When a printer gantry is built with two motors instead of four, an idler unit fills the front right corner. This part is the unit's floor, under the side beam.

Positions (x right, y rearward) are from the idler shaft, in mm:
- Shaft, 5 mm, pushed in by hand through a flanged bearing 13 × 4, flange 15 × 1: (0, 0), 50 N.
- Second wheel's pin, spigot 5 × 1.5, tapped M3: (4.2, 16.2), 15 N.
- Spacer post, 6 mm, tapped M3, ending level with the beam's underside: (7.5, −9).
- M5 to the 20 mm beam: (23.5, 21.5) and (23.5, 37.5).
- The second wheel's pin has a shoulder 6 mm across, which seats 4 below the beam's underside.
- Lifting belts pass at x 1.5 and 10, y 29.5.
- Keep clear: upright beyond x 13.5 and forward of y 6.25; its rail, x 19 to 28, forward of y 12.75.
- The moving beam must stop at y 45, against x 0 to 4.

Yearly need: 500. Air to 60 °C.

Two heights settle the section. The beam and post need a seat at the beam's underside, and the second wheel's pin needs one 4 mm below it. The plate is 9 thick under the beam and the post and 5 elsewhere, milled from 6061 bar in two set-ups and anodised.

The shaft must slide in by hand, so its bearing has to stay behind in the plate. Its seat is 12.99, a press fit. The pin's socket is 5.05 × 1.6, slightly deeper than the spigot, so the pin's shoulder seats first. The socket's lead-in is only 0.1, which opens it to 5.25 and leaves the 6 mm shoulder a ring of 6.6 mm². An M3 tightened to 0.8 N m pulls with about 1.3 kN, so the ring gets some 200 MPa, and 6061-T6 yields at about 275. A lead-in of 0.3, like that of the bearing's seat, would leave 3.2 mm² and put some 420 MPa on it. Pin and post are each drawn down by a countersunk M3 from below, which keeps the underside flat there. The M5 heads are sunk 5.7 deep.

The rear edge runs inward to x = 0, so the moving beam's joint meets 4 mm of solid edge at y = 45. Two windows pass the lifting belts, and a stepped notch clears the upright and its rail.

The model, in FreeCAD:

```python
"""Spare idler base B.

The result lies upside down, with its origin on the shaft's axis: the seats for beam and post rest on z = 0, the underside is at z = 9, y runs rearward and x to the left.
The places below are the gantry's: x from its centre line to the right, y from the middle of the side beams rearward."""

import math

import FreeCAD as App
import Part
from FreeCAD import Vector

BEAM = 20  # T-slot profile 20 x 20, slot 6
SIDE_X = 195
MOTOR_X = 162.5
BEARING = 13
FLANGE_THICK = 1
PITCH = 2
TEETH = 20
BELT_BACK = 0.376
PITCH_R = TEETH * PITCH / (2 * math.pi)
SMOOTH_R = BEARING / 2 + BELT_BACK
PLATE, PLATE_THIN, PLATE_CHAMFER = 9, 5, 1
PAD = PLATE - PLATE_THIN
NOOK, PAD_NOOK, LEAD_IN, MOUTH = 2, 3.5, 0.3, 0.6
PAD_CHAMFER = 0.6
M3_CLEAR = 3.4
M5_CLEAR = 5.5
M3_SINK = 6.9  # countersink for ISO 10642
BEAM_BORE, BEAM_BORE_DEEP = 9, 5.7
TIP_SEAT = 12.99  # for an F695: 13 N7 where it stays in the plate and the shaft slides in
FLANGE_SEAT = 15.2
SOCKET, SOCKET_DEEP, SOCKET_LEAD = 5.05, 1.6, 0.1  # a wider lead-in would leave the pin's shoulder too narrow a seat
PAD_X = 173
CORNER_Y, CORNER_SCREWS = 162, 16  # middle and pitch of the two screws in a side beam
CORNER_IN, CORNER_OUT = 146.5, 178  # ends of the seat on a side beam
Z_RAIL_X, Z_POST = 189, 184.5  # the notch for the printer's Z rail and upright
STOP_X = 172.5  # a front plate's rear edge reaches in so far, and stops the joint plate
SPARE_SHAFT, SPARE_PIN, SPARE_POST = (171.5, -191.5), (MOTOR_X + PITCH_R + SMOOTH_R, -175.3), (179, -200.5)


def rounded(corners):
    """A face from corners (x, y), or (x, y, radius) where they are round."""
    points = [Vector(c[0], c[1], 0) for c in corners]
    starts, ends, arcs = [], [], []
    for i, corner in enumerate(corners):
        p = points[i]
        if len(corner) == 2:
            starts.append(p)
            ends.append(p)
            arcs.append(None)
            continue
        radius = corner[2]
        a = (points[i - 1] - p).normalize()
        b = (points[(i + 1) % len(points)] - p).normalize()
        half = a.getAngle(b) / 2
        reach = radius / math.tan(half)
        middle = p + (a + b).normalize() * (radius / math.sin(half) - radius)
        starts.append(p + a * reach)
        ends.append(p + b * reach)
        arcs.append(Part.Arc(starts[-1], middle, ends[-1]).toShape())
    edges = []
    for i, arc in enumerate(arcs):
        if arc:
            edges.append(arc)
        edges.append(Part.LineSegment(ends[i], starts[(i + 1) % len(starts)]).toShape())
    return Part.Face(Part.Wire(edges))


def box_corners(x0, y0, x1, y1, radius):
    return [(x0, y0, radius), (x1, y0, radius), (x1, y1, radius), (x0, y1, radius)]


def own(points):
    """Places of the gantry in the part's own frame."""
    return [(SPARE_SHAFT[0] - x, y - SPARE_SHAFT[1], *rest) for x, y, *rest in points]


def to_front(points):
    return [(x, -y, *rest) for x, y, *rest in points]


def prism(corners, z, height):
    face = rounded(own(to_front(corners)))
    face.translate(Vector(0, 0, z))
    return face.extrude(Vector(0, 0, height))


def chamfer_at(shape, z, size):
    """Chamfers all edges that lie at height z."""
    return shape.makeChamfer(size, [e for e in shape.Edges if abs(e.CenterOfMass.z - z) < 0.01])


OUTSIDE_X = SIDE_X + BEAM / 2
CORNER_HOLES = [(SIDE_X, CORNER_Y + k * CORNER_SCREWS / 2) for k in (-1, 1)]
# ways for the printer's Z belt
Z_WINDOWS = [box_corners(PAD_X - 2, 155.5, PAD_X + 2, 168.5, 1.8), box_corners(178, 155.5, 185, 168.5, 1.8)]
SEAT = [(Z_POST - 0.5, Z_POST, NOOK), (Z_RAIL_X, Z_POST), (Z_RAIL_X, CORNER_OUT, 3), (OUTSIDE_X, CORNER_OUT), (OUTSIDE_X, CORNER_IN + 3), (OUTSIDE_X - 3, CORNER_IN)]
SPARE_EDGE = [(165, 159.5), (165, 180.5, NOOK), (161.5, 184), (161.5, 198), (168.5, 205), (181, 205), (184, 202), *SEAT]
OUTLINE = [*SPARE_EDGE, (STOP_X - 1, CORNER_IN), (STOP_X - 1, 153, NOOK)]
# where it keeps its full thickness
PADS = [
    [(186, Z_POST), *SEAT[1:], (PAD_X, CORNER_IN), (PAD_X, 160), (186, 160, PAD_NOOK)],
    [(175.5, 197, 3.5), (184, 197), (184, 202), (181, 205), (175.5, 205)]]

part = chamfer_at(prism(OUTLINE, PAD, PLATE_THIN), PLATE, PLATE_CHAMFER)
pads = [chamfer_at(prism(pad, 0, PAD), 0, PAD_CHAMFER) for pad in PADS]
part = part.multiFuse(pads).removeSplitter()

cuts = [prism(window, 0, PLATE) for window in Z_WINDOWS]

# for a flanged 695 that is pressed in
for x, y in own([SPARE_SHAFT]):
    seat, floor = TIP_SEAT / 2, PAD + FLANGE_THICK
    cuts += [
        Part.makeCylinder(seat, PLATE_THIN, Vector(x, y, PAD)),
        Part.makeCylinder(FLANGE_SEAT / 2, FLANGE_THICK, Vector(x, y, PAD)),
        Part.makeCone(seat + LEAD_IN, seat, LEAD_IN, Vector(x, y, floor)),
        Part.makeCone(seat, seat + MOUTH, MOUTH, Vector(x, y, PLATE - MOUTH))]

# M5, counterbored
for x, y in own(to_front(CORNER_HOLES)):
    cuts += [
        Part.makeCylinder(M5_CLEAR / 2, PLATE, Vector(x, y, 0)),
        Part.makeCylinder(BEAM_BORE / 2, BEAM_BORE_DEEP, Vector(x, y, PLATE - BEAM_BORE_DEEP))]

# M3, countersunk outside
for x, y in own([SPARE_PIN, SPARE_POST]):
    sink = (M3_SINK - M3_CLEAR) / 2
    cuts += [
        Part.makeCylinder(M3_CLEAR / 2, PLATE, Vector(x, y, 0)),
        Part.makeCone(M3_CLEAR / 2, M3_SINK / 2, sink, Vector(x, y, PLATE - sink))]

# for a spigot of 5
for x, y in own([SPARE_PIN]):
    cuts += [
        Part.makeCylinder(SOCKET / 2, SOCKET_DEEP, Vector(x, y, PAD)),
        Part.makeCone(SOCKET / 2 + SOCKET_LEAD, SOCKET / 2, SOCKET_LEAD, Vector(x, y, PAD))]

for tool in cuts:
    part = part.cut(tool)

result = part.removeSplitter()
Part.show(result)
```
